This is the moving half of an indoor 500 V screw terminal. It climbs a captive M5 x 0.8 screw and squeezes a wire or a 4 x 1.5 mm busbar pin against a fixed copper tail. Wires are 1 to 25 mm², at most 6.5 mm across, fine strands included.

Datum: the tail's rear face on the screw axis. X is forward, Y toward the wire mouth, Z sideways, in mm.

- Tail: 7.2 wide, 0.8 thick, running along Y. Two rear ridges, 0.3 high and 5.4 long in Z, at Y ±1.7.
- Pressure plate: 7.2 wide, on the tail's front, up to X 1.6. Past Y 3.2 it bends forward, to X 5. The screw bears on it, with full thread from X 2 to 15.
- Wire mouth: X -7.2 to 0, 7.2 wide. No wire may slip in behind the clamp.
- Plastic pocket: X from -8.75, Y ±3.8, Z ±5.7. Between Y 3.6 and 6, within Z ±4, it reaches back to X -13.9.

At 2.5 N m the screw pulls with about 2,500 / 0.77 = 3.2 kN. We need 600,000 a year, cheaply.

The screw cannot advance, so the clamp is a closed loop that pulls the wire up against the tail. At 600,000 a year I fold it from 1.5 mm DC01 strip, which costs less than a machined block. Soft strip takes the 0.75 mm inner bends; case-hardening follows tapping, then zinc plating.

- **Loop:** 9.1 mm high inside: 6.9 opening, 0.3 ridge, 0.8 tail, 0.8 plate and 0.3 clearance. The 8 mm inner width clears the tail by 0.4 a side. Outside, 11 mm leaves 0.2 a side, so the pocket stops it turning.
- **Thread:** the ends lap and are tapped together. That gives 3 / 0.8 = 3.75 turns, where one layer gives under two, and the screw locks the seam.
- **Floor:** flat over 6.5 mm, so it closes fully on the ridges, to grip fine strands. That grip and its bending at full torque are to be tested.
- **Skirt:** it reaches 6.25 mm back from the floor's clamping face. Closed, it leaves a 0.65 mm slit, too narrow for a 1 mm² wire.

CAD program (OpenSCAD, mm):

```openscad
// Terminal cage. A folded, case-hardened box whose two ends lie on each other; the screw is threaded through both and locks the seam
// Drawn fully open. The brief's datum lies at X = TAIL_X, Y = SCREW_Y, Z = 0 here; the axes point the same way.

$fn = 96;

PLAY = 0.2;
SCREW_Y = 31.7;
TAIL_X = 16.4;
CAGE_T = 1.5;
CAGE_W = 8;
CAGE_L = 7.2;
CAGE_H = 9.1;
CAGE_R = 0.75;
CAGE_LAP = 0.05;
CAGE_FLOOR = 9.2;
SCREW_D = 5;
// a run is a straight length or a bend [angle, radius]
CAGE_BEND = [90, CAGE_R + CAGE_T / 2];
CAGE_FLAT = CAGE_W - 2 * CAGE_R;
CAGE_WALL = CAGE_H - 2 * CAGE_R;
CAGE_UNDER = [CAGE_FLAT / 2, CAGE_BEND, CAGE_WALL, CAGE_BEND, CAGE_FLAT + 0.1];
CAGE_OVER = [CAGE_FLAT / 2, CAGE_BEND, CAGE_WALL + CAGE_T + CAGE_LAP, CAGE_BEND, CAGE_FLAT + 2];
SKIRT_W = CAGE_FLAT - PLAY;
eps = 0.01;
SKIRT = [eps, CAGE_BEND, 4];

floor_x = CAGE_FLOOR - CAGE_T / 2;

function left(heading) = [-sin(heading), cos(heading)];

// The middle line of a bent strip, as [point, heading] stations.
function bent(start, heading, runs, i = 0) =
    i == len(runs) ? [[start, heading]] :
    is_list(runs[i]) ?
        let (
            angle = runs[i][0],
            r = runs[i][1],
            centre = start + r * left(heading),
            n = ceil($fn * angle / 360)
        )
        concat(
            [for (k = [0 : n - 1])
                let (h = heading + angle * k / n)
                [centre - r * left(h), h]],
            bent(centre - r * left(heading + angle), heading + angle, runs, i + 1)
        ) :
        concat(
            [[start, heading]],
            bent(start + runs[i] * [cos(heading), sin(heading)], heading, runs, i + 1)
        );

module trace(line, width) {
    polygon(concat(
        [for (s = line) s[0] + width / 2 * left(s[1])],
        [for (k = [len(line) - 1 : -1 : 0]) line[k][0] - width / 2 * left(line[k][1])]
    ));
}

difference() {
    union() {
        // sketch in (X, -Z), extrude along Y
        translate([0, SCREW_Y, 0])
            rotate([-90, 0, 0])
                linear_extrude(height = CAGE_L, center = true) {
                    trace(bent([floor_x, 0], -90, CAGE_OVER), CAGE_T);
                    mirror([0, 1])
                        trace(bent([floor_x, 0], -90, CAGE_UNDER), CAGE_T);
                }

        // the skirt shuts the wire mouth behind the rising floor
        linear_extrude(height = SKIRT_W, center = true)
            trace(bent([floor_x, SCREW_Y + CAGE_L / 2 - eps], 90, SKIRT), CAGE_T);
    }

    translate([TAIL_X, SCREW_Y, 0])
        rotate([0, 90, 0])
            cylinder(d = SCREW_D, h = CAGE_H);
}
```
